Design the forked end of a rhinoceros beetle's horn for a walking tabletop robot, 50 a year. It is held only at its root, on an arm that rises forward at 53°, and should lean further forward than the arm, reaching no more than 60 mm beyond it. The root sits on a bar 25 mm wide; behind it, up to 11 mm of tab can lie on a flat clip with two ribs, each 9 mm long and 1.4 mm wide, starting 2 mm behind the root and centred 2.45 mm either side of the middle. The blade meets books and fingers first, with about 0.6 N, so it must be light and give way without hurting anyone.

Card 0.3 mm thick weighs almost nothing and bends before it hurts. It is cut flat and then curled over a form.

Flat card this wide would flop. Two curls of 15 mm radius, each turning a side up by 26°, run along lines that spread 21° from the centreline. They make a scoop, which is much stiffer than the flat sheet.

The front edge is cut into four prongs, 58 mm across in the flat. They reach 41 mm ahead of the crease at the root.

That crease turns the tab down 18°, so the blade rises at 35° where the arm rises at 53°. The root is 22 mm wide and rests fully on the 25 mm bar.

The tab is 10.5 mm long. Two slots, 1.9 mm wide and open at its end, pass the clip's ribs with 0.25 mm a side.

The part in CadQuery (millimetres):

```python
"""Horn blade, drawn with its middle level and its prongs toward -x. The origin is the notch between the middle prongs; the crease at the root starts at x = 31."""

import math
import cadquery as cq

PLY = 3  # plywood strip that holds the tab down between the clip's ribs
CARD = 0.3
PLAY = 0.25  # round each rib
STALK_REACH = 41
STEP_AT = 30
RIB_T = 1.4
RIB_L = 9
RIB_Y = (PLY + RIB_T) / 2 + PLAY
BLADE_L, BLADE_ROOT_W, BLADE_TAB_L, BLADE_TAB_W = 31, 22, 10.5, 11
BLADE = [(0, 0), (-10, 7.5), (6, 18), (5.5, 20), (-7, 24.5), (0, 29), (11, 24), (21, 20), (BLADE_L, BLADE_ROOT_W / 2)]  # four prongs
BLADE_CURL = ((0, 0.6), 21, 26, 15)  # start of the line, heading, angle, inner radius
BLADE_CREASE = ((BLADE_L, 0), -90, -18, 2)


def both_sides(half):
    """An outline from its half on the +y side."""
    return half + [(x, -y) for x, y in half[::-1] if y]


def allowance(bend):
    return math.radians(abs(bend[2])) * (bend[3] + CARD / 2)


def bend_centre(bend):
    return bend[3] + CARD if bend[2] > 0 else -bend[3]


def bend_line(bend):
    (x, y), heading = bend[:2]
    return cq.Location((x, y, 0), (0, 0, 1), heading)


def swung(bend, share):
    """Turns about the bend's axis by a share of its angle, in the frame of the line where it starts."""
    centre = bend_centre(bend)
    return cq.Location((0, 0, centre)) * cq.Location((0, 0, 0), (1, 0, 0), bend[2] * share) * cq.Location((0, 0, -centre))


def beyond(bend):
    """Where the card that lies past the bend ends up."""
    line = bend_line(bend)
    return line * swung(bend, 1) * cq.Location((0, -allowance(bend), 0)) * line.inverse


def past(bend, start):
    """All that lies left of the bend's heading, from a distance off its line."""
    return cq.Workplane(cq.Plane(bend_line(bend))).center(0, start + 50).box(200, 100, 10)


def wrapped_side(bend, side):
    """The cut edge of the card where a straight side of the blank runs round the bend."""
    to_line = bend_line(bend).inverse
    (ax, ay, _), (bx, by, _) = [(to_line * cq.Location((x, y, 0))).toTuple()[0] for x, y in side]
    rims = []
    for z in (-0.5, CARD + 0.5):
        points = []
        for k in range(-1, 10):
            x = ax + (bx - ax) * (k / 8 * allowance(bend) - ay) / (by - ay)
            points.append(cq.Vector(*(swung(bend, k / 8) * cq.Location((x, 0, z))).toTuple()[0]))
        rims.append(cq.Edge.makeSpline(points))
    return cq.Face.makeRuledSurface(*rims)


def rounded(bend, sides):
    """The curved card of a bend, between two sides of the blank."""
    centre = bend_centre(bend)
    drum = (
        cq.Workplane("XZ")
        .center(0, CARD / 2)
        .rect(200, CARD)
        .revolve(abs(bend[2]), (0, centre - CARD / 2), (bend[2], centre - CARD / 2))
    )
    pieces = drum.val().split(*[wrapped_side(bend, side) for side in sides]).Solids()
    middle = sorted(pieces, key=lambda piece: piece.Center().x)[1]
    return cq.Workplane(obj=middle.moved(bend_line(bend)))


def bent(blank, bend, sides):
    """The part of the blank that the bend moves, with its curve."""
    flat = blank.intersect(past(bend, allowance(bend)))
    return rounded(bend, sides).union(cq.Workplane(obj=flat.val().moved(beyond(bend))), tol=1e-4)


BLADE_ROOT = BLADE_CREASE[0][0] + allowance(BLADE_CREASE)
END = BLADE_ROOT + BLADE_TAB_L
TAB_CORNER = (END, BLADE_TAB_W / 2)

slots = (
    cq.Workplane("XY")
    .pushPoints([(END, -RIB_Y), (END, RIB_Y)])
    .rect(2 * (RIB_L + PLAY - (STALK_REACH - STEP_AT - BLADE_TAB_L)), RIB_T + 2 * PLAY)
    .extrude(CARD)
)
blank = cq.Workplane("XY").polyline(both_sides(BLADE + [TAB_CORNER])).close().extrude(CARD).cut(slots)

prongs = bent(blank, BLADE_CURL, [(BLADE[0], BLADE[1]), (BLADE[-2], BLADE[-1])])
root_side = (BLADE[-1], TAB_CORNER)
tab = bent(blank, BLADE_CREASE, [root_side, [(x, -y) for x, y in root_side]])

curl_zone = past(BLADE_CURL, 0)
middle = blank.cut(curl_zone).cut(curl_zone.mirror("XZ")).cut(past(BLADE_CREASE, 0))

result = (
    middle
    .union(prongs, tol=1e-4)
    .union(prongs.mirror("XZ"), tol=1e-4)
    .union(tab, tol=1e-4)
)
```
